Design one sheet of a servo motor's stator stack. The stack is 150 mm long and takes 300 sheets; at 3,000 motors a year that is 900,000 sheets.

The winding is three-phase, eight poles, with 24 slots in one layer. Each slot takes 14 turns of four 1.0 mm enamelled wires, fed in through the slot's mouth, with a 0.25 mm liner and a 0.5 mm wedge.

Outside, the stack is shrunk into an aluminium housing bored to 124 mm. The housing outgrows the iron by up to 0.14 mm when hot and must still grip at nominal size. Inside runs a rotor of 72.6 mm diameter, centred within 0.05 mm. The winding may reach 155 °C. Peak torque is 69 N m.

At 900,000 a year a progressive die is the clear choice, cutting slots, bore and rim from 0.5 mm M400-50A.

The rim is 124.2 mm, so the fit is 0.2 mm tight cold and 0.06 mm hot. Its tolerance, +0.07/-0.04, leaves more room upward because the rim grows as the die wears. The bore of 74 mm leaves a 0.7 mm gap to the rotor.

Teeth are parallel, 5 mm wide. Three teeth serve each pole and the yoke carries half of that flux, so it needs about 7.5 mm; it has 8.1 mm behind the round slot bottoms.

Each slot has about 92 mm² inside its liner and wedge. The 56 wires hold 44 mm² of copper, or 48%, which still lets them be drawn in. The mouth is 2.6 mm wide, enough for the wires to pass two abreast.

The part in CadQuery (millimetres):

```python
"""Stator lamination."""

import math
import cadquery as cq

SHEET_T = 0.5
STATOR_D = 124
STATOR_SHRINK = 0.2  # still tight when the housing is hot
STATOR_BORE = 74
SLOTS = 24
SLOT_PITCH = 360 / SLOTS
TOOTH_W = 5
SLOT_MOUTH = 2.6
SLOT_TOP = 38.2  # radius behind the tooth tips
SLOT_CENTRE = 50  # radius of the round bottom's centre
SLOT_R = SLOT_CENTRE * math.sin(math.radians(SLOT_PITCH / 2)) - TOOTH_W / 2


def tan(degrees):
    return math.tan(math.radians(degrees))


def polar(radius, degrees):
    return radius * math.cos(math.radians(degrees)), radius * math.sin(math.radians(degrees))


def flank(radius):
    """Half the slot's width at a distance from the axis."""
    return radius * tan(SLOT_PITCH / 2) - TOOTH_W / 2 / math.cos(math.radians(SLOT_PITCH / 2))


def slot_shape(top):
    """A slot along +x, between parallel-sided teeth, from top to its round bottom."""
    dx, dy = polar(SLOT_R, 90 + SLOT_PITCH / 2)
    return (
        cq.Workplane("XY")
        .moveTo(SLOT_CENTRE + dx, dy)
        .lineTo(top, flank(top))
        .lineTo(top, -flank(top))
        .lineTo(SLOT_CENTRE + dx, -dy)
        .threePointArc((SLOT_CENTRE + SLOT_R, 0), (SLOT_CENTRE + dx, dy))
        .close()
        .extrude(SHEET_T)
    )


mouth = cq.Workplane("XY").center(SLOT_TOP, 0).rect(4, SLOT_MOUTH).extrude(SHEET_T)
slot = slot_shape(SLOT_TOP).union(mouth)
slots = (
    cq.Workplane("XY")
    .polarArray(0, SLOT_PITCH / 2, 360, SLOTS)
    .eachpoint(lambda loc: slot.val().moved(loc))
)

sheet = (
    cq.Workplane("XY")
    .circle((STATOR_D + STATOR_SHRINK) / 2)
    .circle(STATOR_BORE / 2)
    .extrude(SHEET_T)
    .cut(slots)
)

result = sheet
```
